- Closes the outboard side of an exoskeleton's left thigh over belt, pulleys and circuit board.
- Datum: knee axis at the link's inboard face; x forward, y up, z inboard.
- Link: outboard face at z = -27.5, with M4 threads at (±37, 146) and (0, 280).
- Moving drive parts reach z = -39.7, the fixed cable bridge and its cables -46.3; a cable tie at y = 40 reaches -47.3.
- Knee cap ends at y = 30. The inboard cover begins at z = 16.5.
- Hip housing: 62 mm radius round (0, 411). Its body lies behind, and closes on the thigh when the leg swings 15 degrees back.
- The thigh's upper arm, with a rounded nose of 36 mm radius round (0, 299), passes into the cover at the top from z = 0.
- Light knocks; indoors; black.
- 50 a year.

The flanks are bowed and hollowed and only 50 are needed, so it is sintered in PA12 with a 2.5 mm wall and dyed. Ending it at y = 30.5, with the knee closed by a separate cap, keeps it short enough for the powder bed and lets the lower pulley be reached without taking it off.

The outer face lies at z = -50 to keep the leg thin. Its inside clears the drive by 1.2 mm and the cable tie by only 0.2 mm, so the tie must lie flat. Sintering strays by about 0.3 mm, so the skin may still touch the tie; that does no harm, as both stand still and the skin gives.

Three pillars, 12 mm across, reach in to the link. Each has an 8.6 mm well, so the M4 head clamps 2.5 mm of plastic near the metal and not the skin.

At the top the cover is cut back to 63.5 mm round the hip axis, and along a slanting wall behind, where the hip's body comes at full backward swing. A 44 mm notch in that wall lets the arm's nose through, whose tip is 41 mm wide there.

The part in build123d (millimetres):

```python
"""Left thigh outer cover."""

import functools
import math
from types import SimpleNamespace as Sizes
from build123d import *

CUT = Mode.SUBTRACT
THIGH, SHANK = 411, 376  # as set for this wearer; this thigh arm sets from 404 to 474, and arms and covers are made to length for 390 to 495
RANGES = {"hip abduction": (-15, 25), "hip rotation": (-15, 15), "hip flexion": (-15, 110), "knee": (0, 110), "ankle pitch": (-20, 30), "ankle tilt": (-12, 12)}
CLEAR = {2.5: 2.9, 3: 3.4, 4: 4.5, 5: 5.5, 6: 6.6, 8: 9}  # ISO 273 clearance holes
LARGE = Sizes(od=115, flange=9, pcd=102, flange_m=4, body=90, depth=27.5, out=21, face=76, out_pcd=57, out_bolts=12, clock=90, bore=29, shaft=35, stub=42,
              stub_pcd=35.5, end=-33.5, pilot=40, dowel=(33, -15), ratio=120, rated=87, peak=217)
CARRIER = LARGE.depth  # thickness of a link that carries the drive
ARM_Z = 20
ARM_HEAD = 52
ARM_HALF = 36
NECK_RISE = 5  # the thigh arm's head and neck are that much thicker: they carry the trunk over one leg
NOSE = 112
LEG_POSTS = ((-37, 146), (37, 146))
TAIL_POST = (0, 280)
WALL, GAP, SEAM = 2.5, 1.5, 0.5
OUTER_Z, INNER_Z, PARTING_Z = -50, 34, 16.5
DRUM, CHEEK, CHEEK_X, LIP_DOWN = 62, 67, 4, 4
POST_R, POST_BORE = 6, 8.6
KNEE_SEAM = 30
NECK_ROOM, NECK_EDGE = 6, 4.5  # the thigh's inboard side swells over the arm's neck; this cover ends short of it
THIGH_SWEEP, NOSE_NOTCH = 106 - RANGES["hip flexion"][0], 22  # slope of the wall under the hip, and half the notch in it


def polar(r, angle, x=0, y=0):
    return x + r * math.cos(math.radians(angle)), y + r * math.sin(math.radians(angle))


def frame(origin=(0, 0, 0), z=(0, 0, 1), x=None, y=None):
    return Plane(origin, Vector(y).cross(Vector(z)) if y else x, z).location


def wrap(circles, inset=0):
    """The face inside a band laid anticlockwise round circles (x, y, radius); a negative radius is a hollow bend."""
    rounds = [(x, y, r - inset) for x, y, r in circles]
    normals = [math.degrees(math.atan2(b[1] - a[1], b[0] - a[0]) - math.acos((a[2] - b[2]) / math.dist(a[:2], b[:2])))
               for a, b in zip(rounds, rounds[1:] + rounds[:1])]
    edges = []
    for k, (x, y, r) in enumerate(rounds):
        before, after, (u, v, q) = normals[k - 1], normals[k], rounds[(k + 1) % len(rounds)]
        swing = (after - before) % 360 if r > 0 else -((before - after) % 360)
        if r:
            edges.append(Edge.make_three_point_arc(*(polar(r, before + swing * f, x, y) for f in (0, 0.5, 1))))
        edges.append(Edge.make_line(polar(r, after, x, y), polar(q, after, u, v)))
    return Face(Wire(edges))


def oblong(x0, x1, y0, y1, r=0):
    return wrap([(x1 - r, y1 - r, r), (x0 + r, y1 - r, r), (x0 + r, y0 + r, r), (x1 - r, y0 + r, r)])


def disc(r, x=0, y=0):
    return Pos(x, y) * Face(Wire.make_circle(r))


def polygon(*corners):
    return Face(Wire.make_polygon(corners))


def pad(sketches, z0, z1, on=Location(), mode=Mode.ADD):
    """Extrudes sketches from one height to another."""
    faces = [on * Pos(0, 0, z0) * f for f in (sketches if isinstance(sketches, list) else [sketches])]
    return extrude(faces, z1 - z0, dir=Plane(on).z_dir, mode=mode)


def pocket(sketches, z0, z1, on=Location()):
    pad(sketches, z0, z1, on, CUT)


def holes(spots, d, z0, z1, on=Location()):
    pocket([disc(d / 2, *spot) for spot in spots], z0, z1, on)


def cushion(circles, z0, z1, below, above, inset=0, on=Location()):
    """A solid on a wrapped outline with eased edges; each is (radius,), or (rise, run, blend) for a bevel with blended creases."""
    with BuildPart() as solid:
        pad(wrap(circles, inset), z0 + inset, z1 - inset)
        for side, edge in ((0, below), (-1, above)):
            face = solid.faces().sort_by(Axis.Z)[side]
            if len(edge) == 1:
                fillet(face.edges(), edge[0] - inset)
            elif edge:
                level, ease = face.center().Z, 1 - inset * 0.6 / edge[0]
                chamfer(face.edges(), edge[1] * ease, edge[0] * ease, reference=face)
                creases = [e for e in solid.edges() if e.bounding_box().size.Z < 0.01 and abs(e.center().Z - level) < edge[0] + 0.1]
                fillet(creases, edge[2] - inset)
    return on * solid.part


def posts(spots, seat_z, skin_z, body, hole=CLEAR[4], on=Location()):
    """Pillars from a cover's skin down to the link, each with a well for its screw."""
    add([pad(disc(POST_R, *spot), seat_z, skin_z, on, Mode.PRIVATE) & body for spot in spots])
    holes(spots, hole, seat_z, skin_z, on)
    holes(spots, POST_BORE, seat_z + math.copysign(WALL, skin_z - seat_z), skin_z, on)


def slab(z0, z1, sketch=None):
    return Solid.extrude(Pos(0, 0, z0) * (sketch or oblong(-999, 999, -999, 999)), (0, 0, z1 - z0))


def child_room(limit, grow=0):
    """What the next link's cheek sweeps, out to its limit: an angle from +y toward -x."""
    flank = CHEEK - CHEEK_X + GAP + grow
    return [disc(CHEEK + 2 + grow, 3.5, 1.5), Rot(0, 0, limit) * polygon((9 - CHEEK, 0), (flank, 0), (flank + 16, 300), (9 - CHEEK, 300))]


def parent_room(length, grow=0):
    """What the drum and body of the link above sweep."""
    r, limit = DRUM + GAP + grow, THIGH_SWEEP if length == THIGH else RANGES["knee"][1] + 2
    return [Pos(0, length) * f for f in (disc(r), Rot(0, 0, limit) * oblong(-r - 0.5, r - 9, 0, 300), oblong(-200, 200, -LIP_DOWN - grow, 200))]


def leg_outline(length, front, rear):
    """Drum at the lower joint, cheek at the upper one, and the flanks between, each bowed out to (depth, height, radius)."""
    flank = lambda way, depth, y, r: (way * (depth - r), y, r)
    return [(0, 0, DRUM), *(flank(1, *bow) for bow in front), (CHEEK_X, length, CHEEK), *(flank(-1, *bow) for bow in rear)]


THIGH_OUTLINE = leg_outline(THIGH, [(70, 60, 90), (77, 250, 900)], [(66, 215, 1500)])
SHANK_OUTLINE = leg_outline(SHANK, [(73, 290, 400)], [(71, 190, 500)])
NECK_OUTLINE = [(0, THIGH - NOSE, ARM_HALF + NECK_ROOM), (0, THIGH, ARM_HEAD + NECK_ROOM)]
THIGH_EDGES, SHANK_EDGES = ((13, 17, 14), (10,)), ((27,), (13,))
SCOOP_R, SCOOP_Y, SCOOPS = 1500, 190, {1: (56, INNER_Z), -1: (54, OUTER_Z)}  # where each is deepest on its side


def thigh_scoops(grow=0):
    """Two long hollows that draw in the thigh's front between hip and knee."""
    for way, (x, z) in SCOOPS.items():
        pocket(disc(SCOOP_R + grow, SCOOP_R) & oblong(-9, 40, -200, 200), -40, 60, frame((x, SCOOP_Y, z), z=(1, 0, -way), x=(1, 0, way)))


@functools.cache
def leg_skin(length):
    """The outer body of a thigh or shank, and its shell."""
    outline, edges = (THIGH_OUTLINE, THIGH_EDGES) if length == THIGH else (SHANK_OUTLINE, SHANK_EDGES)
    limit = 180 - RANGES["knee"][1]

    def solid(inset, child_z, parent_z):
        with BuildPart() as shape:
            add(cushion(outline, OUTER_Z, INNER_Z, *edges, inset))
            if length == THIGH:
                thigh_scoops(inset)
                add(cushion(NECK_OUTLINE, ARM_Z, INNER_Z + NECK_RISE, (), (NECK_EDGE,), inset))
            pocket(child_room(limit, inset), child_z, INNER_Z)
            pocket(parent_room(length, inset), OUTER_Z, parent_z)
        return shape.part

    body = solid(0, ARM_Z - 1, ARM_Z)
    return body, body - solid(WALL, PARTING_Z, PARTING_Z)


def leg_shell(length, z0, z1, y0, y1):
    return leg_skin(length)[1] & slab(z0, z1, oblong(-200, 200, y0, y1))


def outer_leg_cover(length, y0, y1, bolts):
    with BuildPart() as cover:
        add(leg_shell(length, OUTER_Z, PARTING_Z - SEAM, y0, y1))
        posts(bolts, -CARRIER, OUTER_Z, leg_skin(length)[0])
    return cover.part


@functools.cache
def make_left_thigh_outer_cover():
    shell = outer_leg_cover(THIGH, KNEE_SEAM + SEAM, THIGH, [*LEG_POSTS, TAIL_POST])
    nose = Pos(0, THIGH - NOSE) * Rot(0, 0, THIGH_SWEEP - 90)
    with BuildPart() as cover:
        add(shell)
        pocket(oblong(-NOSE_NOTCH, NOSE_NOTCH, 0, ARM_HALF), -0.5, PARTING_Z, nose)  # round the arm's nose, square to the wall
        pocket(wrap(THIGH_OUTLINE, WALL + 1) & oblong(0, 99, 0, THIGH - NOSE), PARTING_Z - 2 * WALL, PARTING_Z)  # a land inside, where the hollow meets the parting
    return cover.part


result = make_left_thigh_outer_cover()
```
